The front wheels of a sewer crawler carry eleven free rollers round their rim so that the nose can move sideways; this part joins the rollers to the shaft and takes 520 N knocks and 4 N m of drive. Measured outward from the plane of the roller pins, the shaft has a 12 mm hexagon from a shoulder at 4.5 mm to its end at 11.7, and a fixed bearing housing 35 mm across reaches out to 4 mm. The pins, 3 x 26 mm, lie tangentially 51 mm from the axle, half in this part and half in a matching ring behind it with eleven M3 threads at 48.5 mm radius, the first 12 degrees from a corner of the hexagon. Rollers are 18 mm across on bushes 19.2 long, and 5 mm out from the pins a 200 mm pipe comes within 58.5 mm of the axle.

With only 60 a year and a star-shaped outline, I mill this from 6061-T6 plate, broach the hexagon and anodise it.

The plate is 5 mm thick. Eleven notches, 19.6 mm wide, give each bush 0.2 mm at either end, and their floor at 41 mm radius clears the rollers by 1 mm. The bosses between them end at 56 mm, short of the pipe's wall.

Each boss narrows to 5.1 mm near its root. The drive's 4/0.06 = 67 N on one roller, passed on along its pin 9.6 mm from there, bends hub and ring together by 67 x 9.6/(10 x 5.1²/6) = 15 MPa.

Round-ended grooves hold the pins once the ring is screwed on, so no pin needs a clip. A 37 mm recess lets the hub reach over the bearing housing, which brings the wheel close to its bearing. A 44 mm dome keeps 3.5 mm of metal above that recess, and a 22 mm boss gives the hexagon 7.5 mm of length, ending 0.3 mm past the shaft.

The part in CadQuery (millimetres):

```python
"""Omni hub."""

import math
import cadquery as cq

WHEEL_R = 60
OMNI_Y = 53
CLEAR = {2: 2.4, 2.5: 2.9, 3: 3.4, 4: 4.5, 5: 5.5}
LEAD_IN = 0.5
EDGE = 0.4
SNOUT_D = 35
SEAT_Y = 57.5
FRONT_HUB_Y = 65
WHEEL_HEX = 12
HEX_PILOT = 0.2  # the hole for the broach is so much under the flats
ROLLERS = 11
ROLLER_D = 18
PIN_CIRCLE = WHEEL_R - ROLLER_D / 2
PIN_D, PIN_L = 3, 26
OMNI_T, OMNI_R, OMNI_ROOT, NOTCH_W, NOTCH_R = 5, 56, 41, 19.6, 1.6  # the bosses clear the wall of a 200 mm pipe
OMNI_SCREW_R = 48.5
BOSS_ANGLE = 12  # from a corner of the hexagon
ROLLER_ANGLE = BOSS_ANGLE + 180 / ROLLERS
OMNI_RECESS = SNOUT_D + 2
OMNI_DOME = 44
OMNI_DOME_H = 8
OMNI_BOSS = 22
OMNI_SEAT, OMNI_END = SEAT_Y - OMNI_Y, FRONT_HUB_Y - OMNI_Y


def hex_bore(across, depth):
    """Broached hexagons with a corner toward x, and the lead-in of their pilot holes."""
    r = (across - HEX_PILOT) / 2
    pilot = (
        cq.Workplane("XZ")
        .polyline([(0, 0), (r + LEAD_IN, 0), (r, LEAD_IN), (r, depth), (0, depth)])
        .close()
        .revolve(360, (0, 0, 0), (0, 1, 0))
    )
    broach = cq.Workplane("XY").polygon(6, across / math.cos(math.pi / 6)).extrude(depth)
    return pilot.union(broach)


def omni_star():
    """The outline of both omni plates: a notch for each roller, a boss between each two."""
    notches = (
        cq.Workplane("XY")
        .polarArray(OMNI_ROOT + ROLLER_D, ROLLER_ANGLE, 360, ROLLERS)
        .rect(2 * ROLLER_D, NOTCH_W)
        .extrude(OMNI_T)
        .edges("|Z")
        .fillet(NOTCH_R)
    )
    return (
        cq.Workplane("XY")
        .circle(OMNI_R)
        .extrude(OMNI_T)
        .cut(notches)
        .edges("|Z")
        .filter(lambda e: math.hypot(e.Center().x, e.Center().y) > OMNI_R - 0.1)
        .fillet(2)
    )


def pin_groove():
    """The room of one roller's pin, along y, with a ball mill's round ends."""
    r, y = PIN_D / 2, PIN_L / 2
    d = r * math.sqrt(0.5)
    return (
        cq.Workplane("XY")
        .moveTo(0, -y - r)
        .threePointArc((d, -y - d), (r, -y))
        .lineTo(r, y)
        .threePointArc((d, y + d), (0, y + r))
        .close()
        .revolve(360, (0, 0, 0), (0, 1, 0))
    )


groove = pin_groove().val()
grooves = (
    cq.Workplane("XY")
    .polarArray(PIN_CIRCLE, ROLLER_ANGLE, 360, ROLLERS)
    .eachpoint(lambda loc: groove.moved(loc))
)
screws = (
    cq.Workplane("XY")
    .polarArray(OMNI_SCREW_R, BOSS_ANGLE, 360, ROLLERS)
    .circle(CLEAR[3] / 2)
    .extrude(OMNI_T)
)

hub = (
    omni_star()
    .union(cq.Workplane("XY").circle(OMNI_DOME / 2).extrude(OMNI_DOME_H))
    .union(cq.Workplane("XY").circle(OMNI_BOSS / 2).extrude(OMNI_END))
    .faces(">Z")
    .edges()
    .chamfer(EDGE)
    .cut(cq.Workplane("XY").circle(OMNI_RECESS / 2).extrude(OMNI_SEAT))
    .cut(hex_bore(WHEEL_HEX, OMNI_END - OMNI_SEAT).translate((0, 0, OMNI_SEAT)))
)
for pin in grooves.vals():
    hub = hub.cut(cq.Workplane(obj=pin))
hub = hub.cut(screws)

result = hub
```
